This part closes a servo's gear room, carries the output bearing and mounts the servo on its tray. Heights count from the tray face, which is also the seam to the 28 x 13.3 mm case; x runs from mid-length.

- Tray: two screws 35 mm apart, in rubber bushes for 4.5 mm holes.
- Pin at x -7.0: 1.0 mm, tip at 6.4. Its gear is 10.3 across, with its pinion's top at 4.95.
- Pin at x -0.6: 1.2 mm, tip at 10.8. Its wheel is 10.4 across up to 4.85, its pinion 5.3 across up to 8.55.
- Output at x 6.6: wheel 11.0 across, top at 8.55. Bearing bush 7.7 mm, flange shoulder at 9.2, end at 10.3; up to 88 N sideways.
- Gate marks 0.3 high ring both gear bores.
- Four 1.4 mm screws from below at ±12.3, ±5, reaching 4.2.
- Case lip: 25.7 x 11.0.
- Horn arms sweep above 14.3.

The cover must stay on the pins until screwed down. Yearly need: 200,000.

Bearing, pin sockets and mounting tabs all belong in one piece, so that the link's load goes from bush to tray directly. One core forms the sockets and the bush seat and keeps them in line. ABS moulds accurately enough and takes thread-forming screws in 1.1 mm pilot holes.

The roof follows the gears. It is low over the second gear and 3.1 mm higher over the output wheel, with a round bulge for the 5.3 mm pinion and a small cap over the longer pin. Roof and side walls stay near 1.1 mm, except beside the output wheel, where the room leaves 0.9 mm, and over the pins' ends, where the sockets leave about 0.4 mm.

Bosses 3 mm across come down to 0.05 mm above each gear and serve as thrust faces. Their sockets are 0.01 mm tight on the pins, which holds the cover during assembly. A counterbore 0.35 mm deep lets the gate marks turn freely.

The bush seat is 7.67 mm, a 0.03 mm press. The tabs are 1.6 mm thick, with sloping ribs along both edges to stiffen their roots. A shallow panel takes the label.

The model, in FreeCAD:

```python
"""Top cover. Heights here count from the servo's underside, so the tray face, zero in the brief, lies at 18.9."""

import math
import FreeCAD as App
import Part
from FreeCAD import Vector

LENGTH, WIDTH, CORNER_R = 28, 13.3, 1
UPPER_SEAM = 18.9
LOW_TOP = 26.1
HIGH_TOP = 29.2
EDGE_R = 0.6
SMALL_EDGE_R = 0.35
TAB_EDGE_R = 0.25
BLEND_R = 0.2
DRAFT = 0.55
WALL = 1.1
INSIDE_R = 0.3
ROOM_CORNER_R = 0.45
LOW_CEILING, HIGH_CEILING = 24.9, 28.1
DECK_UNDER = 16.8
LEAD_IN = 0.2
CHAMFER = 0.1
TIGHT = 0.02
BULGE_R, CAP_D, CAP_TOP = 4, 3, 30.2
PANEL_X, PANEL_L, PANEL_W, PANEL_DEPTH = -8.7, 5.8, 10, 0.25
DIMPLE_D, DIMPLE_DEPTH, PIP_D = 2, 0.3, 0.8
TAB_SPAN, TAB_T, MOUNT_PITCH, MOUNT_D, MOUNT_SLOT = 40, 1.6, 35, 4.5, 2.2
GUSSET_L, GUSSET_H, GUSSET_W, GUSSET_Y = 3, 1.2, 1.1, 5.9
SCREW_X, SCREW_Y = 12.3, 5
TOP_POST_R = 1.6
SCREW_PILOT_D = 1.1
OUTPUT_X = 6.6
OUTPUT_CENTRES = 7.2
SECOND_CENTRES = 6.4
MIDDLE_X = OUTPUT_X - OUTPUT_CENTRES
SECOND_X = MIDDLE_X - SECOND_CENTRES
GAP = 0.05
END_PLAY = 0.1
WHEEL_GAP = 0.25
GATE_MARK_W = 0.35
GATE_MARK_H = 0.35
MIDDLE_PIN_D = 1.2
MIDDLE_PIN_Z = DECK_UNDER
MIDDLE_PIN_L = 12.9
SECOND_PIN_D, SECOND_PIN_Z, SECOND_PIN_L = 1, 19.35, 5.95
PIN_BOSS_D = 3
GEAR_1_Z = 17.95
GEAR_1_HUB_H = 1.4
GEAR_1_H = 3.55
GEAR_2_H = 4.25
GEAR_3_H = 5.9
GEAR_2_Z, GEAR_3_Z = GEAR_1_Z + GEAR_1_HUB_H + WHEEL_GAP, GEAR_1_Z + GEAR_1_H + GAP
WHEEL_ROOM_R = 5.75
BUSH_D = 7.7
BUSH_TIGHT = 0.03
CORNERS = [(sx, sy) for sx in (-1, 1) for sy in (-1, 1)]
SCREWS = [(sx * SCREW_X, sy * SCREW_Y) for sx, sy in CORNERS]
ROOM_X, ROOM_Y = LENGTH / 2 - WALL, WIDTH / 2 - WALL


def middle(edge):
    return edge.valueAt((edge.FirstParameter + edge.LastParameter) / 2)


def flat_edges(shape, z):
    return [e for e in shape.Edges if all(abs(p.z - z) < 0.001 for p in [middle(e)] + [v.Point for v in e.Vertexes])]


def outline(corners, z, inset=0.0):
    """A closed wire at height z around square corners (x, y, radius), given counterclockwise, moved inward by inset."""
    points = [Vector(x, y, z) for x, y, r in corners]
    count = len(points)
    arcs = []
    for i in range(count):
        p, r = points[i], corners[i][2]
        back = (points[i - 1] - p).normalize()
        ahead = (points[(i + 1) % count] - p).normalize()
        turn = 1 if ahead.cross(back).z > 0 else -1
        p = p + (back + ahead) * (turn * inset)
        r = r - turn * inset
        arcs.append((p + back * r, p + (back + ahead) * (r * (1 - math.sqrt(0.5))), p + ahead * r))
    edges = []
    for i in range(count):
        edges.append(Part.Arc(*arcs[i]).toShape())
        edges.append(Part.LineSegment(arcs[i][2], arcs[(i + 1) % count][0]).toShape())
    return Part.Wire(edges)


def prism(plan, z0, z1, angle=DRAFT, edge_r=0.0):
    """A plan raised from height z0 to z1, above or below. It narrows toward z1 by its draft, and may be rounded there."""
    inset = abs(z1 - z0) * math.tan(math.radians(angle))
    solid = Part.makeLoft([outline(plan, z0), outline(plan, z1, inset)], True, True)
    if edge_r:
        solid = solid.makeFillet(edge_r, flat_edges(solid, z1))
    return solid


def round_boss(x, d, z0, z1, edge_r, angle=DRAFT):
    """A drafted boss on the centre line, d at its root z0, rounded at its free end z1."""
    height = abs(z1 - z0)
    tip_r = d / 2 - height * math.tan(math.radians(angle))
    if z1 > z0:
        boss = Part.makeCone(d / 2, tip_r, height, Vector(x, 0, z0))
    else:
        boss = Part.makeCone(tip_r, d / 2, height, Vector(x, 0, z1))
    return boss.makeFillet(edge_r, flat_edges(boss, z1))


def rounded_rectangle(x0, x1, width, radius):
    y = width / 2
    return [(x0, -y, radius), (x1, -y, radius), (x1, y, radius), (x0, y, radius)]


def footprint(x0=-LENGTH / 2, x1=LENGTH / 2):
    """The outside of the case in plan, or a part of its length."""
    return rounded_rectangle(x0, x1, WIDTH, CORNER_R)


def bore(d, depth, p, lead_in=LEAD_IN):
    """The cutter for a hole that goes up from p, with a lead-in at the mouth."""
    mouth = Part.makeCone(d / 2 + lead_in, d / 2, lead_in, p)
    return mouth.fuse(Part.makeCylinder(d / 2, depth - lead_in, p + Vector(0, 0, lead_in)))


def relieved_bore(d, depth, p):
    """The same, with a counterbore in which the gate mark of the neighbouring idler turns freely."""
    relief = bore(d + 2 * GATE_MARK_W, GATE_MARK_H, p, CHAMFER)
    return relief.fuse(bore(d, depth - GATE_MARK_H, p + Vector(0, 0, GATE_MARK_H)))


def room(post_r, side, end_x, corner_r=ROOM_CORNER_R):
    """The inside of the case in plan, from its end on one side (-1 or 1) to end_x, less the two screw posts there."""
    x, y = SCREW_X - post_r, SCREW_Y - post_r
    corners = [
        (ROOM_X, -y, corner_r),
        (ROOM_X, y, corner_r),
        (x, y, post_r),
        (x, ROOM_Y, corner_r),
        (side * end_x, ROOM_Y, corner_r),
        (side * end_x, -ROOM_Y, corner_r),
        (x, -ROOM_Y, corner_r),
        (x, -y, post_r),
    ]
    return [(side * cx, side * cy, r) for cx, cy, r in corners]


def mounting_tabs():
    """Both tabs as one plate, each with a slotted hole for a rubber bush."""
    tabs = prism(footprint(-TAB_SPAN / 2, TAB_SPAN / 2), UPPER_SEAM, UPPER_SEAM + TAB_T)
    x, y, z = MOUNT_PITCH / 2, MOUNT_SLOT / 2, UPPER_SEAM
    neck, outer = x + math.sqrt((MOUNT_D / 2) ** 2 - y ** 2), TAB_SPAN - MOUNT_PITCH / 2
    hole = Part.Arc(Vector(neck, y, z), Vector(x - MOUNT_D / 2, 0, z), Vector(neck, -y, z)).toShape()
    slot = Part.makePolygon([Vector(neck, -y, z), Vector(outer, -y, z), Vector(outer, y, z), Vector(neck, y, z)])
    cutter = Part.Face(Part.Wire([hole] + slot.Edges)).extrude(Vector(0, 0, TAB_T))
    tabs = tabs.cut(cutter).cut(cutter.mirror(Vector(0, 0, 0), Vector(1, 0, 0))).removeSplitter()
    return tabs.makeFillet(TAB_EDGE_R, flat_edges(tabs, UPPER_SEAM + TAB_T))


def gussets():
    """The sloping ribs along both edges of both tabs."""
    tab_top, toe = UPPER_SEAM + TAB_T, LENGTH / 2 + GUSSET_L
    slope, heel, sunk = GUSSET_H / GUSSET_L, ROOM_X, 0.5
    y = GUSSET_Y - GUSSET_W / 2
    a = Vector(heel, y, tab_top - sunk)
    b = Vector(toe + sunk / slope, y, tab_top - sunk)
    c = Vector(heel, y, tab_top + slope * (toe - heel))
    rib = Part.Face(Part.makePolygon([a, b, c, a])).extrude(Vector(0, GUSSET_W, 0))
    rib = rib.makeFillet(TAB_EDGE_R, sorted(rib.Edges, key=lambda e: e.Length)[-2:])
    ribs = [rib, rib.mirror(Vector(0, 0, 0), Vector(0, 1, 0))]
    return ribs + [r.mirror(Vector(0, 0, 0), Vector(1, 0, 0)) for r in ribs]


second_boss_z, middle_boss_z = GEAR_2_Z + GEAR_2_H + GAP, GEAR_3_Z + GEAR_3_H + GAP
panel_z = LOW_TOP - PANEL_DEPTH

# Skin: low step, raised half over the output wheel, bulge over the last pinion, cap over the middle pin
cover = prism(footprint(x1=OUTPUT_X), UPPER_SEAM, LOW_TOP, edge_r=EDGE_R)
for body in [
    prism(footprint(x0=MIDDLE_X), UPPER_SEAM, HIGH_TOP, edge_r=EDGE_R),
    round_boss(MIDDLE_X, 2 * BULGE_R, LOW_TOP, HIGH_TOP, SMALL_EDGE_R),
    round_boss(MIDDLE_X, CAP_D, HIGH_TOP, CAP_TOP, SMALL_EDGE_R),
    mounting_tabs(),
] + gussets():
    cover = cover.fuse(body).removeSplitter()

# Blends at the foot of cap and bulge, and at the root of each tab
for z, reach in ((HIGH_TOP, CAP_D), (LOW_TOP, BULGE_R + 2 * BLEND_R)):
    foot = [e for e in flat_edges(cover, z) if (middle(e) - Vector(MIDDLE_X, 0, z)).Length < reach]
    cover = cover.makeFillet(BLEND_R, foot)
roots = [
    e for e in flat_edges(cover, UPPER_SEAM + TAB_T)
    if abs(e.CenterOfMass.y) < GAP and abs(abs(e.CenterOfMass.x) - LENGTH / 2) < GAP
]
cover = cover.makeFillet(BLEND_R, roots)

# Label panel with its dimple and pip
panel = rounded_rectangle(PANEL_X - PANEL_L / 2, PANEL_X + PANEL_L / 2, PANEL_W, INSIDE_R)
cover = cover.cut(prism(panel, LOW_TOP, panel_z, angle=10))
dimple_floor = Vector(PANEL_X, 0, panel_z - DIMPLE_DEPTH)
dimple = Part.makeCone(DIMPLE_D / 2 - DIMPLE_DEPTH, DIMPLE_D / 2, DIMPLE_DEPTH, dimple_floor)
pip = Part.makeCone(PIP_D / 2, PIP_D / 2 - 0.1, DIMPLE_DEPTH, dimple_floor)
cover = cover.cut(dimple.cut(pip)).removeSplitter()

# Gear room
for space in (
    prism(room(TOP_POST_R, -1, OUTPUT_X), UPPER_SEAM, LOW_CEILING, edge_r=INSIDE_R),
    prism(room(TOP_POST_R, 1, MIDDLE_X + WALL), UPPER_SEAM, HIGH_CEILING, edge_r=INSIDE_R),
    round_boss(MIDDLE_X, 2 * (BULGE_R - WALL), LOW_CEILING, HIGH_CEILING, INSIDE_R),
    round_boss(OUTPUT_X, 2 * WHEEL_ROOM_R, UPPER_SEAM, HIGH_CEILING, INSIDE_R),
):
    cover = cover.cut(space).removeSplitter()

# Pin bosses, and the pad that keeps the wall even under the dimple
for boss in (
    round_boss(SECOND_X, PIN_BOSS_D, LOW_CEILING, second_boss_z, LEAD_IN),
    round_boss(MIDDLE_X, PIN_BOSS_D, HIGH_CEILING, middle_boss_z, LEAD_IN),
    round_boss(PANEL_X, DIMPLE_D, LOW_CEILING, LOW_CEILING - DIMPLE_DEPTH, LEAD_IN),
):
    cover = cover.fuse(boss).removeSplitter()

# Sockets that grip the pins' ends, and so keep the cover on until it is screwed down
for x, d, mouth, tip in (
    (SECOND_X, SECOND_PIN_D, second_boss_z, SECOND_PIN_Z + SECOND_PIN_L),
    (MIDDLE_X, MIDDLE_PIN_D, middle_boss_z, MIDDLE_PIN_Z + MIDDLE_PIN_L),
):
    cover = cover.cut(relieved_bore(d - TIGHT / 2, tip + END_PLAY - mouth, Vector(x, 0, mouth)))

# Seat of the bush
cover = cover.cut(bore(BUSH_D - BUSH_TIGHT, HIGH_TOP - HIGH_CEILING, Vector(OUTPUT_X, 0, HIGH_CEILING), CHAMFER))

# Pilot holes of the case screws, cored up to the ceiling
for x, y in SCREWS:
    depth = (LOW_CEILING if x < 0 else HIGH_CEILING) - UPPER_SEAM
    cover = cover.cut(bore(SCREW_PILOT_D, depth, Vector(x, y, UPPER_SEAM)))

result = cover.removeSplitter()
Part.show(result)
```
